- Carries the axle of a rubber track's front idler and moves to tension the track. Datum: the idler's axis.
- Two bearings 20 × 47 × 14, with 17 mm between them, and outside them two seals 30 × 47 × 7.
- The wheels' inner faces are 66 mm apart. Track lugs pass between them, round the front, with their tips 38 mm from the axis.
- Behind it: a 25 mm square slide tube with 5.5 mm corners, level with the axis. An M16 rod runs inside and pushes the housing forward. A nut on the rod, at the tube's rear end, clamps the tube to the housing.
- The slide's guide has its front face 139 mm behind the axis. The housing must draw back 50 mm and stop there.
- Load: 2.7 kN rearward and 1.3 kN down.
- Mud and water; 100 a year.

At 100 a year a block milled from 60 mm square bar needs no tooling. 6061-T6 machines well and takes a deep thread.

- **Length:** the rear face is 89 mm behind the axis, so it meets the guide after exactly 50 mm.
- **Width:** 60 mm leaves 3 mm to each wheel.
- **Nose:** it ends 29 mm ahead of the axis. Square corners would reach 42 mm out and hit the lugs, so 12 mm chamfers bring them to 34.5.
- **Bore:** one straight 47 mm bore with two circlip grooves. The bearings seat against the circlips from either end, so no shoulder has to be cut.
- **Slide and rod:** a 25.2 mm square socket, 12 deep, keeps the tube's end in place, and the rod's nut clamps it against the floor. Beyond it is an M16 thread 30 mm long, to spread the pull of that clamping in aluminium. The drill stops 11 mm short of the circlip grooves.

CAD program (CadQuery, mm):

```python
"""Idler housing. The idler's axis is z, and +y points rearward."""

import cadquery as cq

TAP_DRILL = {3: 2.5, 4: 3.3, 5: 4.2, 6: 5, 8: 6.8, 10: 8.5, 12: 10.2, 16: 14}
LEAD_IN = 0.5
BEAM = 40
LEG_X = (75, 337)
HOUSING_L = 60
IDLER_X = -84
BEARING_D = 47
CIRCLIP_GROOVE_D = 49.5
CIRCLIP_GROOVE_W = 1.85
SPACER_L = 17
SLIDE_TUBE = 25
SLIDE_SOCKET = 12
TENSION_TRAVEL = 50
IDLER_BLOCK, IDLER_NOSE, IDLER_CHAMFER = 60, 29, 12  # the chamfers clear the lugs
IDLER_TAIL = LEG_X[0] - BEAM / 2 - TENSION_TRAVEL - IDLER_X
ROD_GRIP = 26


def half_section(*points):
    """The outline of a round piece as (radius, z), to be revolved about z."""
    return cq.Workplane("XZ").polyline(points).close()


def tapped(at, along, size, thread, depth):
    """A tapped hole with its drill point, as a solid to be cut away."""
    d = TAP_DRILL[size]
    plane = cq.Plane(origin=at, normal=along)
    tip = cq.Solid.makeCone(d / 2, 0, 0.3 * d, pnt=plane.toWorldCoords((0, 0, depth)), dir=plane.zDir)
    return (
        cq.Workplane(plane)
        .circle(d / 2)
        .extrude(depth)
        .union(cq.Workplane(plane).circle(size / 2).extrude(thread))
        .union(cq.Workplane(obj=tip))
    )


GROOVE_Z = (-SPACER_L / 2, SPACER_L / 2 - CIRCLIP_GROOVE_W)
SOCKET, SOCKET_R = SLIDE_TUBE + 0.2, 4
IDLER_TAP = tapped((0, IDLER_TAIL - SLIDE_SOCKET, 0), (0, -1, 0), 16, ROD_GRIP + 4, ROD_GRIP + 11)


def bearing_bore():
    """K7 seat for two 6204 bearings and two seals, with the grooves of two DIN 472 circlips."""
    r, end = BEARING_D / 2, HOUSING_L / 2
    grooves = [p for z in GROOVE_Z for p in ((r, z), (CIRCLIP_GROOVE_D / 2, z), (CIRCLIP_GROOVE_D / 2, z + CIRCLIP_GROOVE_W), (r, z + CIRCLIP_GROOVE_W))]
    return half_section((0, -end), (r + LEAD_IN, -end), (r, LEAD_IN - end), *grooves, (r, end - LEAD_IN), (r + LEAD_IN, end), (0, end))


# the slide's socket
socket = (
    cq.Workplane("XZ", origin=(0, IDLER_TAIL, 0))
    .rect(SOCKET, SOCKET)
    .extrude(SLIDE_SOCKET)
    .edges("|Y")
    .fillet(SOCKET_R)
)

housing = (
    cq.Workplane("XY", origin=(0, -IDLER_NOSE, 0))
    .box(IDLER_BLOCK, IDLER_NOSE + IDLER_TAIL, HOUSING_L, centered=(True, False, True))
    .faces("<Y")
    .edges("|Z")
    .chamfer(IDLER_CHAMFER)
    .cut(bearing_bore().revolve(360, (0, 0, 0), (0, 1, 0)))
    .cut(socket)
    .cut(IDLER_TAP)
)

result = housing
```
